Under the tank of our spraying drone four brace tubes point at one spot, and a radar hangs there. Design the half shell that clamps them; one goes above, one below, 40,000 a year together, and both should be the same piece.

The datum is the crossing point, in the plane of the tubes' axes. The tubes are 19.05 mm outside with a 1.2 mm wall, lie at 34.5° to either side of the y axis, and end 17 mm short of the datum. Each has a 6 mm hole through it, 34 mm from the datum, that may lean 6° off the vertical. A tube pulls with up to 410 N. The radar has a flat top 73 mm across with four M4 threads, 11 mm deep, at (±24, 0) and (0, ±30). Its weight is under half a kilogram. Everything gets wet.

The four tubes don't touch, so this pair of shells has to carry the pull from one to the next. Glass-filled nylon, injection moulded, does that and doesn't corrode the tubes.

Each shell is an X of half-round grooves with 2.5 mm of wall over the tubes, trimmed to a 96 mm circle, with a thin 74 mm disc joining the arms. It stops 0.5 mm short of the middle plane. The 1 mm gap lets the screws squeeze the tubes before the shells meet.

Four bosses rise 13 mm, just above the grooves' backs, and give the radar its flat seat. Long M4 screws pass both shells into the radar, so the same four do both jobs.

Friction holds the tubes; a peg in each groove stops one that slips. A hole leaning 6° is about 1 mm off at the tube's surface, so the pegs are 3.5 mm thick, not 6. Two pegs share 410 N at some 22 MPa. All of it draws straight out of a two-part mould.

The model, in FreeCAD:

```python
"""Brace cross."""

import math
import FreeCAD as App
import Part
from FreeCAD import Vector

SKID_X, SKID_Z, SKID_CORNER = 247, 22, 395
LEG_LEAN = 8
LEG_RAKE = 21.5
BRACE_Z = 207
BRACE_D = 19.05
Y = Vector(0, 1, 0)


def sin(a):
    return math.sin(math.radians(a))


def cos(a):
    return math.cos(math.radians(a))


def tan(a):
    return math.tan(math.radians(a))


def pin(start, end, d, draft=0):
    line = end - start
    if draft:
        return Part.makeCone(d / 2, d / 2 - line.Length * tan(draft), line.Length, start, line)
    return Part.makeCylinder(d / 2, line.Length, start, line)


def boss(x, y, z0, z1, d, draft=1):
    return pin(Vector(x, y, z0), Vector(x, y, z1), d, draft)


QUARTERS = [(1, -1), (1, 1), (-1, 1), (-1, -1)]                # front left, rear left, rear right, front right
# the left landing hoop lies in its own y and z; two of the tubes run to its legs
HOOP = App.Placement(Vector(SKID_X, 0, SKID_Z), App.Rotation(Vector(0, 1, 0), -LEG_LEAN))
LEG_UP = Vector(0, -sin(LEG_RAKE), cos(LEG_RAKE))        # its rear leg


def leg_at(z):
    """On the rear leg's axis at a height, in the hoop's frame."""
    return Vector(0, SKID_CORNER, 0) + LEG_UP * ((z - SKID_Z) / cos(LEG_LEAN) / LEG_UP.z)


KNEE = HOOP.multVec(leg_at(BRACE_Z))
INWARD = Vector(-KNEE.x, -KNEE.y, 0)
BRACE_ANGLE = math.degrees(INWARD.getAngle(Y * -1))
BRACE_GAP = (21, 17)                                     # a brace's ends from the leg and from the crossing
BRACE_L = round(math.hypot(KNEE.x, KNEE.y) - sum(BRACE_GAP))
TEE_GAP = 0.5
PEG_AT = 17
CROSS_SCREWS, CROSS_HIGH = [(24, 0), (0, 30), (-24, 0), (0, -30)], 13


def peg(at, d):
    return boss(at.x, at.y, BRACE_D / 2 + 0.6, BRACE_D / 2 - 2, d, 3)


def cross_pins(half, d):
    lines = [Vector(s * sin(BRACE_ANGLE), cos(BRACE_ANGLE), 0) for s in (1, -1)]
    return [pin(v * -half, v * half, d) for v in lines]


sleeve_a, sleeve_b = cross_pins(60, BRACE_D + 5)
part = sleeve_a.fuse(sleeve_b).removeSplitter()
part = part.common(boss(0, 0, TEE_GAP, 20, 96, 2))
part = part.fuse(boss(0, 0, TEE_GAP, 3, 74, 3)).removeSplitter()
for x, y in CROSS_SCREWS:
    part = part.fuse(boss(x, y, 2, CROSS_HIGH, 8.8)).removeSplitter()
    part = part.cut(boss(x, y, CROSS_HIGH, TEE_GAP, 4.8, 1))
for groove in cross_pins(80, BRACE_D):
    part = part.cut(groove)
reach = math.hypot(KNEE.x, KNEE.y) - BRACE_GAP[0] - BRACE_L + PEG_AT
for sx, sy in QUARTERS:   # thinner than the tubes' holes, which may lean a little
    part = part.fuse(peg(Vector(sx * sin(BRACE_ANGLE), sy * cos(BRACE_ANGLE), 0) * reach, 3.5))

result = part.removeSplitter()
Part.show(result)
```
